- Closes the belt and wiring room in the underside of a bench instrument, and comes off for service.
- Lies in a rebate of the aluminium base: 136 × 64 mm, 3.2 mm deep, corner radius 6.
- Datum: one corner of the rebate, x along its length. The base has M3 threads at (3.5, 6), (125, 6), (3.5, 55) and (125, 55).
- The end of a turning shaft stands 0.8 mm above the rebate's floor, inside the room.
- Nothing, screw heads included, may stand below the base, which is only 1 mm off the bench.
- Carries no load beyond handling. Spilt water may run beneath it. The wires inside carry 24 V at most.
- 150 a year.

The plate only covers, so flat sheet is enough, and a laser cuts outline and holes in one go. Aluminium 5052 stands the occasional wet bench without paint.

The rebate's depth settles the thickness. A 1.52 mm sheet and an M3 button head of 1.65 mm make 3.17 mm, just inside the 3.2 available. A 2 mm sheet would leave the heads 0.45 mm proud of the base. The upper face stays flat, because the turning shaft is only 0.8 mm away.

The outline is 135.4 × 63.4 mm, which leaves 0.3 mm all round, so the plate drops in and can be lifted out. Its corners keep the rebate's 6 mm radius. The four holes are 3.4 mm, and the left pair still has 1.5 mm of metal to the edge.

CAD program (build123d, mm):

```python
"""Bottom plate, lower face at z = 0; the rebate's datum corner lies at x = 7, y = 40."""

from build123d import *

CLEAR = {3: 3.4, 4: 4.5}
POCKET_R = 6
REBATE = (7, 40, 143, 104)
BOTTOM_SCREWS = [(x, y) for x in (10.5, 132) for y in (46, 95)]
SHEET_T = 1.52
UP = (0, 0, 1)


def patch(x0, y0, x1, y1, r=0):
    """A rectangle between two corners."""
    with BuildSketch(mode=Mode.PRIVATE) as sketch:
        with Locations(((x0 + x1) / 2, (y0 + y1) / 2)):
            RectangleRounded(x1 - x0, y1 - y0, r) if r else Rectangle(x1 - x0, y1 - y0)
    return sketch.sketch


def discs(points, d):
    with BuildSketch(mode=Mode.PRIVATE) as sketch:
        with Locations(*points):
            Circle(d / 2)
    return sketch.sketch


def bottom_plan():
    x0, y0, x1, y1 = REBATE
    return patch(x0 + 0.3, y0 + 0.3, x1 - 0.3, y1 - 0.3, POCKET_R) - discs(BOTTOM_SCREWS, CLEAR[3])


with BuildPart() as part:
    extrude(bottom_plan(), SHEET_T, dir=UP)

result = part.part
```
